Three chilled drawers, 65 mm apart, close against this front frame, which joins a 4 °C liner to an aluminium jacket at room temperature. From the middle, the underside and the jacket's front edge: the jacket is 191 x 225.5 inside; the liner's end, 167 wide, spans heights 18 to 206.5 and butts at the edge. The lowest drawer needs a passage 143.5 wide from 23 to 73 high, 157.5 wide at its slide rails, from 26 to 46, and 154.4 wide from 23.8 to 72.2 for the plug and seal behind its front. Its seal's lip lands on a rectangle 164 x 58 centred at 48, and its 5 x 2 magnets sit at ±86.4, 27 up. Fingers must reach behind drawer fronts 181 wide. Two 5 mm dowels at ±67.35, 217.85 up, end 2.5 behind the edge and carry up to about 38 N each. Clamp noses, 22 wide at ±50, start 4 behind it; each has a 4 mm pin, 215.3 up, reaching to the edge, and a screw to be turned from the front, 223 up. The frame rests on a base sheet whose top is 4.5 up. Four M3 screws hold it: one through each side of the jacket, 113.5 up and 4.5 behind the edge, and two from below through the base, at ±60 and 5 behind the edge. Yearly need: 300.

The frame bridges cold and warm metal, so it must insulate and still hold dowels and threads. PVC plate does both, and milling suits 300 a year.

A face 194 x 227 mm covers the jacket's edge; it is 7 mm thick up to a height of 212 mm, and 2 mm above. A spigot 10 mm deep enters the jacket, with a rebate for the liner inside it; 11.5 mm of PVC separates the two at the sides. Each opening is 160 x 54 mm: it passes the drawer and leaves 2 mm of face under the seal's lip.

Magnet pockets are 2.1 mm deep, so the magnets sit below the face. Scallops 4 mm deep reach 2 mm behind the drawer fronts' ends.

Each dowel bears on about 5 x 6.9 mm, so 38 N gives 1.1 MPa. The clamp pins' slots are 4.1 mm high, which stops roll, but 4.7 mm wide, so they don't fight the dowels. Holes of 5.5 mm admit the key.

The part in build123d (millimetres):

```python
"""Frame. Face up, with z = 0 at the jacket's edge."""

import math
from build123d import *

SIDES = (-1, 1)
T = 1.52  # all aluminium sheet, and its inside bend radius
BEND = 2 * T
WIDTH = 194
HEIGHT = 227
INSIDE_X, INSIDE_Z = WIDTH / 2 - T, HEIGHT - T
CORE_X = INSIDE_X - 0.25  # the spigot leaves room for the jacket's folds and coat
SIDE_SCREW_Y = 4.5
BASE_Z = 3
BASE_SCREW_X = 60
BASE_SCREW_Y = 5
SIDE_FOAM = 12
ROOF_FOAM = 19
LINER_X = INSIDE_X - SIDE_FOAM
LINER_TOP = INSIDE_Z - ROOF_FOAM
FLOOR_Z, FALL = 18, 1  # the floor falls by so many degrees to the drain
REBATE_PLAY, REBATE_TOP, LEAD_IN = 0.25, 0.6, 0.6
FRAME_FACE, FRAME_BROW, FRAME_BACK, BROW_Z = 7, 2, 10, 212
FRAME_R, SPIGOT_TOP = 4, 224.5
DRAWER_PITCH = 65
LEVELS = [k * DRAWER_PITCH for k in range(3)]
FRONT_Z = 48
OPENING_W, OPENING_H, OPENING_R = 160, 54, 6
SCALLOP_R, SCALLOP_IN, SCALLOP_DEEP, SCALLOP_Z = 23, 8.5, 4, 49
KEY_HOLE = 5.5
MAGNET_D, MAGNET_H, MAGNET_X, MAGNET_Z = 5, 2, 86.4, 27
MAGNET_SEAT, MAGNET_DEEP = MAGNET_D + 0.1, MAGNET_H + 0.1  # sunk, so that the magnets never strike each other
CLAMP_X, CLAMP_W, CLAMP_Y, CLAMP_Z = 50, 22, 4, 211.5
CLAMP_SCREW_Z = 223
BAR = 12.7
BAR_SCREW_Z = 215.3
DOWEL_D = 5
DOWEL_IN = 8
PIN_D = 4
NOSE_OUT = 4
BAR_X, BAR_Z = CLAMP_X + (CLAMP_W + BAR) / 2, CLAMP_Z + BAR / 2
NOTCH_W, NOTCH_Y, NOTCH_Z, NOTCH_R = 25, 3.3, 209.5, 3.3
UP = (0, 0, 1)
DOWN = (0, 0, -1)
FRONT = (0, -1, 0)


def at(x, y, z, way=UP, turn=0):
    """A place whose own z axis points the given way."""
    return Location(Plane((x, y, z), (0, 1, 0) if way[0] else (1, 0, 0), way)) * Rot(0, 0, turn)


def fallen(z, run, degrees):
    return z - run * math.tan(math.radians(degrees))


def drilled(places, d, depth=None):
    with Locations(*places):
        Hole(d / 2, depth) if depth else Cylinder(d / 2, 40, mode=Mode.SUBTRACT)


def rounded(x0, y0, x1, y1, radius):
    """A rectangle with round corners, by its edges."""
    with BuildSketch() as shape:
        with Locations(((x0 + x1) / 2, (y0 + y1) / 2)):
            RectangleRounded(abs(x1 - x0), abs(y1 - y0), radius)
    return shape.sketch


def sink(shape, z, depth):
    """Cuts a flat shape down from the level z."""
    extrude(shape.moved(Pos(0, 0, z)), depth, dir=DOWN, mode=Mode.SUBTRACT)


def frame_outline():
    with BuildSketch() as outline:
        Rectangle(WIDTH, HEIGHT, align=(Align.CENTER, Align.MIN))
        fillet(outline.vertices().group_by(Axis.Y)[0], FRAME_R)
        fillet(outline.vertices().group_by(Axis.Y)[-1], BEND)
    return outline.sketch


def rebate(y):
    """The seat for the liner's end, y behind the jacket's edge."""
    return rounded(-LINER_X - REBATE_PLAY, fallen(FLOOR_Z, y, FALL) - REBATE_PLAY, LINER_X + REBATE_PLAY, LINER_TOP + REBATE_TOP, NOTCH_R)


SPIGOT = rounded(-CORE_X, BASE_Z + T, CORE_X, SPIGOT_TOP, BEND)
NOSE_SLOT, NOSE_DEEP = Pos(0, BAR_SCREW_Z) * SlotOverall(PIN_D + 0.7, PIN_D + 0.1), NOTCH_Y - CLAMP_Y + NOSE_OUT + 0.5
NOTCHES = [rounded(s * CLAMP_X - NOTCH_W / 2, NOTCH_Z, s * CLAMP_X + NOTCH_W / 2, HEIGHT + 8, NOTCH_R) for s in SIDES]
SCALLOP_X = WIDTH / 2 - SCALLOP_IN + SCALLOP_R
FRAME_MAGNETS = [(s * MAGNET_X, MAGNET_Z + z) for z in LEVELS for s in SIDES]
FRAME_SCREWS = [((s * CORE_X, HEIGHT / 2, -SIDE_SCREW_Y), (s, 0, 0)) for s in SIDES]
FRAME_SCREWS += [((s * BASE_SCREW_X, BASE_Z + T, -BASE_SCREW_Y), FRONT) for s in SIDES]

with BuildPart() as frame:
    extrude(frame_outline(), FRAME_FACE)
    extrude(SPIGOT, -FRAME_BACK)
    with Locations((0, BROW_Z, FRAME_BROW)):
        Box(WIDTH, HEIGHT, FRAME_FACE, align=(Align.CENTER, Align.MIN, Align.MIN), mode=Mode.SUBTRACT)
    sink(rebate(0), 0, FRAME_BACK)
    chamfer(frame.faces().sort_by(Axis.Z)[0].edges(), LEAD_IN)
    with BuildSketch():
        with Locations(*[(0, FRONT_Z + z) for z in LEVELS]):
            RectangleRounded(OPENING_W, OPENING_H, OPENING_R)
    extrude(amount=FRAME_FACE, mode=Mode.SUBTRACT)
    drilled([(s * SCALLOP_X, SCALLOP_Z + z, FRAME_FACE) for z in LEVELS for s in SIDES], 2 * SCALLOP_R, SCALLOP_DEEP)
    drilled([(x, y, FRAME_FACE) for x, y in FRAME_MAGNETS], MAGNET_SEAT, MAGNET_DEEP)
    for s, notch in zip(SIDES, NOTCHES):
        sink(notch, -NOTCH_Y, FRAME_BACK)
        sink(NOSE_SLOT.moved(Pos(s * CLAMP_X, 0)), NOSE_DEEP - NOTCH_Y, NOSE_DEEP)
    drilled([(s * CLAMP_X, CLAMP_SCREW_Z) for s in SIDES], KEY_HOLE)
    with Locations(*[at(s * BAR_X, BAR_Z, -FRAME_BACK, DOWN) for s in SIDES]):
        CounterSinkHole(DOWEL_D / 2 + 0.05, DOWEL_D / 2 + LEAD_IN, DOWEL_IN + 0.5, 90)
    drilled([at(*point, way) for point, way in FRAME_SCREWS], 3, FLOOR_Z - BASE_Z)

result = frame.part
```
